This is the core of a laser cutting head, 300 a year, which holds the optics on one upright beam axis; heights count from its lower face. A lens cell, 36 mm round and 26 long, rests at 146 mm and needs 1 mm of sideways adjustment; another moves ±12 mm about a lower end at 56 mm, driven from a slide whose mounting face is 27 mm behind the axis; and two window trays of 43.8 × 11.8 mm enter from the front at 189 and 22 mm, reaching 20 mm behind the axis. A cap closes the top at 230 mm, a plate the back at 63 mm behind the axis, and a cone with a 37 mm spigot, 16 mm long, the bottom, where nitrogen at 16 bar comes in from the right at 8 mm; no dust may reach the lenses. A seal sleeve, 35 mm long, hangs in the top of the upper bore by a collar of 42 × 3 mm. The control leads come down through the cap 45 mm behind the axis, to a board at 186 mm on the slide's mounting face, and the height sensor's amplifier is screwed to the left side at 74 and 110 mm, 24 mm behind the axis.

All the optics must share one axis, so I mill the body from a single block of 6061, 64 × 95 × 230 mm, and anodise it.

The upper bore is 38.5 mm and ends in a ledge at 146 mm, which leaves the fixed cell 1.25 mm all round. Two M4 screws through the chamfered front corners push it against a sprung plunger from behind. The lower bore is 37 mm: it seats the cone's spigot and clears the moving cell by 0.5 mm, so that the slide alone guides that one.

A pocket 44 mm wide and 36 mm deep, open at the back, takes the slide, and a slot in its floor lets the drive post through. The tray slots are 44 × 12 mm, with a 1.3 mm lead at the mouth, and leave 10 mm of wall on each side. The gas port is an M10 × 1 thread with a 6 mm hole behind it.

The part in CadQuery (millimetres):

```python
"""Head body. The beam axis stands at x = 0, y = -190, the lower face lies at z = -282, and the front faces -y."""

from math import radians, tan
import cadquery as cq

PITCH = {3: 0.5, 4: 0.7, 8: 1.25}  # ISO 261, coarse


def turned(places, profile):
    """A turned cutter at each of the places, with its mouth on their workplane."""
    cutter = cq.Workplane("XZ").polyline(profile).close().revolve(360, (0, 0), (0, 1)).val()
    return places.eachpoint(lambda loc: cutter.moved(loc), True)


def drilled(places, d, depth):
    point = d / 2 / tan(radians(70))
    return turned(places, [(0, 0), (d / 2, 0), (d / 2, -depth), (0, -depth - point)])


def tapped(places, d, pitch, thread, depth):
    drill = tap_drill(d, pitch)
    point = drill / 2 / tan(radians(70))
    return turned(
        places,
        [(0, 0), (d / 2, 0), (d / 2, -thread), (drill / 2, -thread), (drill / 2, -depth), (0, -depth - point)],
    )


def tap_drill(d, pitch):
    return round(d - pitch + 0.01, 1)


def screw_holes(places, size, length, grip):
    """Blind threads for screws whose heads bear at grip from the tapped face."""
    pitch = PITCH[size]
    thread = round(length - grip + 1.5 * pitch + 0.5)
    return tapped(places, size, pitch, thread, thread + 2 * pitch)


BOARD_THICK = 1.6
PORT_THREAD = (10, 1)
HEAD_WIDTH, HEAD_BACK, HEAD_FRONT, HEAD_TOP, HEAD_BOTTOM, HEAD_CHAMFER = 64, -127, -222, -52, -282, 4.5
BEAM_Y = -190
CELL_D = 36
CELL_LENGTH = 26
LENS_D = 30
COLLIMATOR_LEVEL, FOCUS_LEVEL, FOCUS_TRAVEL, CENTRING = -136, -226, 12, 1.25
COLLIMATOR_BORE, FOCUS_BORE = CELL_D + 2 * CENTRING, CELL_D + 1  # the slide alone guides the focusing cell
BORE_LEAD = 0.5
DRAWER_SLOT = (44, 12)
TRAY_END = -170
SLOT_CORNER = 5.5
SLOT_LEAD = 1.3
UPPER_DRAWER, LOWER_DRAWER = -93, -260
SLEEVE_COLLAR = (42, 3)
DRAWER_FACE_THICK = 3
DRIVE_POCKET, DRIVE_FLOOR = (44, -68, -246), -163
FOCUS_PIN_Z = FOCUS_LEVEL + 5
CONE_FLANGE = (54, 12)
AMPLIFIER_Z = -190
GAS_PORT = (BEAM_Y, -274)
GAS_BORE = 6
CONTROL_SOCKET = (0, -145)
HEAD_BOARD_Z = -96
HEAD_BOARD_HOLES = ((-14, -15), (14, 15))
HEAD_BOARD_POST = 5
CENTRING_Z = COLLIMATOR_LEVEL + 5
PLUNGER_D = 8

# Workplanes on the faces, each looking outward
top = cq.Workplane("XY", origin=(0, 0, HEAD_TOP))
bottom = cq.Workplane(cq.Plane(origin=(0, BEAM_Y, HEAD_BOTTOM), xDir=(1, 0, 0), normal=(0, 0, -1)))
front = cq.Workplane("XZ", origin=(0, HEAD_FRONT, 0))
back = cq.Workplane("ZX", origin=(0, HEAD_BACK, 0))
drive_floor = cq.Workplane("ZX", origin=(0, DRIVE_FLOOR, 0))
right = cq.Workplane("YZ", origin=(HEAD_WIDTH / 2, 0, 0))
left = cq.Workplane("ZY", origin=(-HEAD_WIDTH / 2, 0, 0))

# Block with its front corners taken off
piece = (
    cq.Workplane("XY", origin=(0, (HEAD_BACK + HEAD_FRONT) / 2, HEAD_BOTTOM))
    .box(HEAD_WIDTH, HEAD_BACK - HEAD_FRONT, HEAD_TOP - HEAD_BOTTOM, centered=(True, True, False))
    .edges("|Z")
    .edges("<Y")
    .chamfer(HEAD_CHAMFER)
)

# Drawer slots, with chamfered mouths
slots = (
    front.pushPoints([(0, UPPER_DRAWER), (0, LOWER_DRAWER)])
    .rect(*DRAWER_SLOT)
    .extrude(-(TRAY_END + 0.3 - HEAD_FRONT))
    .edges("|Y")
    .fillet(SLOT_CORNER)
)
piece = (
    piece.cut(slots)
    .edges(
        cq.selectors.BoxSelector(
            (-DRAWER_SLOT[0] / 2 - 1, HEAD_FRONT - 1, LOWER_DRAWER - DRAWER_SLOT[1] / 2 - 1),
            (DRAWER_SLOT[0] / 2 + 1, HEAD_FRONT + 1, UPPER_DRAWER + DRAWER_SLOT[1] / 2 + 1),
        )
    )
    .chamfer(SLOT_LEAD)
)

# Stepped bore along the beam
collar_r = (SLEEVE_COLLAR[0] + 0.5) / 2
collar_floor = HEAD_TOP - SLEEVE_COLLAR[1]
focus_top = FOCUS_LEVEL + CELL_LENGTH + FOCUS_TRAVEL + 2
beam_bore = (
    cq.Workplane("XZ", origin=(0, BEAM_Y, 0))
    .polyline(
        [
            (0, HEAD_TOP),
            (collar_r, HEAD_TOP),
            (collar_r, collar_floor),
            (COLLIMATOR_BORE / 2 + BORE_LEAD, collar_floor),
            (COLLIMATOR_BORE / 2, collar_floor - BORE_LEAD),
            (COLLIMATOR_BORE / 2, COLLIMATOR_LEVEL),
            (LENS_D / 2, COLLIMATOR_LEVEL),
            (LENS_D / 2, focus_top),
            (FOCUS_BORE / 2, focus_top),
            (FOCUS_BORE / 2, HEAD_BOTTOM + BORE_LEAD),
            (FOCUS_BORE / 2 + BORE_LEAD, HEAD_BOTTOM),
            (0, HEAD_BOTTOM),
        ]
    )
    .close()
    .revolve(360, (0, 0), (0, 1))
)
piece = piece.cut(beam_bore)

# Drive pocket in the back, and the opening for the focusing pin in its floor
drive_pocket = (
    cq.Workplane("XZ", origin=(0, HEAD_BACK, sum(DRIVE_POCKET[1:]) / 2))
    .rect(DRIVE_POCKET[0], DRIVE_POCKET[1] - DRIVE_POCKET[2])
    .extrude(HEAD_BACK - DRIVE_FLOOR)
    .edges("|Y")
    .fillet(7)
)
pin_slot = (
    cq.Workplane("XZ", origin=(0, DRIVE_FLOOR, FOCUS_PIN_Z))
    .rect(10, 2 * FOCUS_TRAVEL + 10)
    .extrude(11)
    .edges("|Y")
    .fillet(4.5)
)
piece = piece.cut(drive_pocket).cut(pin_slot)

# Top: control socket and cap screws
piece = piece.cut(drilled(top.pushPoints([CONTROL_SOCKET]), 18, 17))
head_cap_screws = top.pushPoints([(x, y) for x in (-26, 26) for y in (-200, -135)])
piece = piece.cut(screw_holes(head_cap_screws, 4, 20, 11))

# Bottom: cone screws
cone_screws = bottom.polarArray(46 / 2, 45, 360, 4)
piece = piece.cut(screw_holes(cone_screws, 3, 18, CONE_FLANGE[1]))

# Back: plate screws
back_plate_screws = back.pushPoints([(z, x) for x in (-27, 27) for z in (-80, -165, -265)])
piece = piece.cut(screw_holes(back_plate_screws, 4, 14, 7))

# Front: drawer screws
drawer_screws = front.pushPoints(
    [(x, UPPER_DRAWER + 11) for x in (-18, 18)]
    + [(x, LOWER_DRAWER + 4.5) for x in (-25, 25)]  # off the middle: it goes home one way up only
)
piece = piece.cut(screw_holes(drawer_screws, 3, 11, DRAWER_FACE_THICK))

# Sides: gas port and amplifier screws
piece = piece.cut(tapped(right.pushPoints([GAS_PORT]), *PORT_THREAD, 7, 10))
piece = piece.cut(drilled(right.pushPoints([GAS_PORT]), GAS_BORE, 16))
amplifier_screws = left.pushPoints([(AMPLIFIER_Z + z, BEAM_Y + 24) for z in (-18, 18)])
piece = piece.cut(screw_holes(amplifier_screws, 3, 10, 3))

# Centring screws, square to the chamfered corners
reach = (HEAD_WIDTH - HEAD_CHAMFER) / 2
for side in (-1, 1):
    way = cq.Plane(origin=(side * reach, BEAM_Y - reach, CENTRING_Z), xDir=(0, 0, 1), normal=(side, -1, 0))
    piece = piece.cut(tapped(cq.Workplane(way).pushPoints([(0, 0)]), 4, PITCH[4], 25, 27))

# Drive floor: slide screws, board screws and the plunger
slide_screws = drive_floor.pushPoints([(z, x) for x in (-16, 16) for z in (-180, -232)])
piece = piece.cut(screw_holes(slide_screws, 3, 8, 3))
head_board_screws = drive_floor.pushPoints([(HEAD_BOARD_Z - z, x) for x, z in HEAD_BOARD_HOLES])
piece = piece.cut(screw_holes(head_board_screws, 3, 12, HEAD_BOARD_POST + BOARD_THICK))
piece = piece.cut(tapped(drive_floor.pushPoints([(CENTRING_Z, 0)]), PLUNGER_D, PITCH[PLUNGER_D], 11.5, 14))

result = piece
```
